Two straight sides of a robot pedestal's base need closing, to keep hands and cables away from batteries and electronics. One panel per side, 80 a year.

Datum: floor level, z = 0, and the middle of the side, t = 0, seen from outside.

- Upper plate edge, z = 212 to 227, with M5 threads at t = 0 and ±155, z = 219.5. Lower plate edge flush with it, z = 10 to 20, t = ±245.
- Rolled corner covers end at t = ±274.
- Modules up to z = 294 stand behind the middle 330 mm, on one side with a gas tank up to z = 383. Above them is a deck, from z = 395, whose edge runs aslant to the panel, from 23 mm in front of it to 220 mm behind.
- A sliding guard lies flat on the outside, held by M4 thumb screws at t = ±75 and ±232, z = 45; they need threads here.
- Two optical sensors behind, looking out at t = ±150, z = 102, with M3 threads 10 mm above and below. A lead runs from each to a sensor in the next corner cover.
- One 8 mm lamp at t = -57, z = 146.
- The panel comes off for battery changes.

Both plate edges lie in one plane, so the panel can be flat: 2 mm DC01, laser-cut in one pass and powder coated, with no folds. It leans on the lower plate's edge and is screwed only to the upper one, so three screws free it for a battery change once the guard is off. Each sensor's lead to the next corner cover gets a plug, so that the panel can then be laid aside.

It is 542 mm wide, which leaves about 3 mm to each corner cover. The lower edge is at z = 12, so 8 mm of it overlaps the lower plate. The whole width rises to z = 390, 5 mm below the deck, so that the panel pulls straight out under it. A top edge at z = 305 would hide the modules, but not keep hands off them: 90 mm would stay open up to the deck, with their plugs only 11 mm below the edge.

From above, the gap between panel and deck is up to 220 mm wide, and hands can reach in there until it has a cover. The deck's designer is asked for one on each side, of 2 mm sheet, screwed only to the deck's underside, so that the panel still comes off alone. It lies at z = 393 to 395, which is 10 mm above the gas tank and 3 mm above the panel, and reaches up to 215 mm out from the deck, over the panel's top edge. It runs from t = -260 to 260, so that the two covers don't meet at the corner between them. A lip behind the panel, down to z = 380, backs the panel's top edge. The cover's ends are folded down to z = 327, 3 mm above the gear covers in the corners, and between those and the panel down to the upper plate. At the pedestal's rear corner, a gap 45 mm wide and 71 mm high would still stay open under the deck, between the cover's end and the folded side of the rear panel. There the end runs on under the deck, also down to z = 327, to 3 mm from that folded side, so that no hand gets in from the corners either.

Sheet this thin holds hardly three M4 threads. The thumb screws therefore get self-clinching nuts in 5.4 mm holes, pressed in from behind, so that the guard slides on a flat face. The sensors look out through 7 mm holes.

The model, in CadQuery:

```python
"""Side panel."""

import cadquery as cq

UNC = 9.525  # 3/8-16 UNC, the ISO 1222 camera screw
CLEARANCE = {3: 3.4, 4: 4.5, 5: 5.5, 6: 6.6, 8: 9, 10: 11, UNC: 10.5}
CLINCH = {3: (4.2, 6.3, 1.5), 4: (5.4, 7.9, 2)}  # self-clinching nuts: hole, body, height


def both_sides(points):
    return [(x, side * y) for x, y in points for side in (1, -1)]


SHEET = 2
CHASSIS_Z, CHASSIS_T = 212, 15
PANEL_Z, PANEL_HALF, PANEL_SCREWS = 12, 271, (-155, 0, 155)
SIDE_PANEL_TOP = 390  # 5 mm below the deck, and 3 mm below the deck's cover
EDGE_SCREW_Z = CHASSIS_Z + CHASSIS_T / 2
THUMB_Z = 45
THUMB_PLACES = (-232, -75, 75, 232)
SIDE_BUMPERS = (-150, 150)
BUMPER_EYE_Z = 102
BUMPER_EARS = both_sides([(0, 10)])
BUMPER_SCREW_Z = [BUMPER_EYE_Z + up for _, up in BUMPER_EARS]
SIDE_LAMP = (-57, 146)

PANEL_FACE = cq.Workplane("YZ", origin=(SHEET, 0, 0))  # a panel's outer face: across, up, out


def panel_holes(panel, bumpers):
    return (
        panel.copyWorkplane(PANEL_FACE)
        .pushPoints([(t, EDGE_SCREW_Z) for t in PANEL_SCREWS])
        .hole(CLEARANCE[5])
        .pushPoints([(t, THUMB_Z) for t in THUMB_PLACES])
        .hole(CLINCH[4][0])
        .pushPoints([(t, z) for t in bumpers for z in BUMPER_SCREW_Z])
        .hole(CLEARANCE[3])
        .pushPoints([(t, BUMPER_EYE_Z) for t in bumpers])
        .hole(7)
    )


def make_side_panel():
    panel = (
        cq.Workplane("YZ")
        .moveTo(0, (PANEL_Z + SIDE_PANEL_TOP) / 2)
        .rect(2 * PANEL_HALF, SIDE_PANEL_TOP - PANEL_Z)
        .extrude(SHEET)
    )
    panel = panel.edges("|X").edges("<Z").fillet(2)
    panel = panel.edges("|X").edges(">Z").fillet(10)
    return panel_holes(panel, SIDE_BUMPERS).pushPoints([SIDE_LAMP]).hole(8.3)


result = make_side_panel()
```
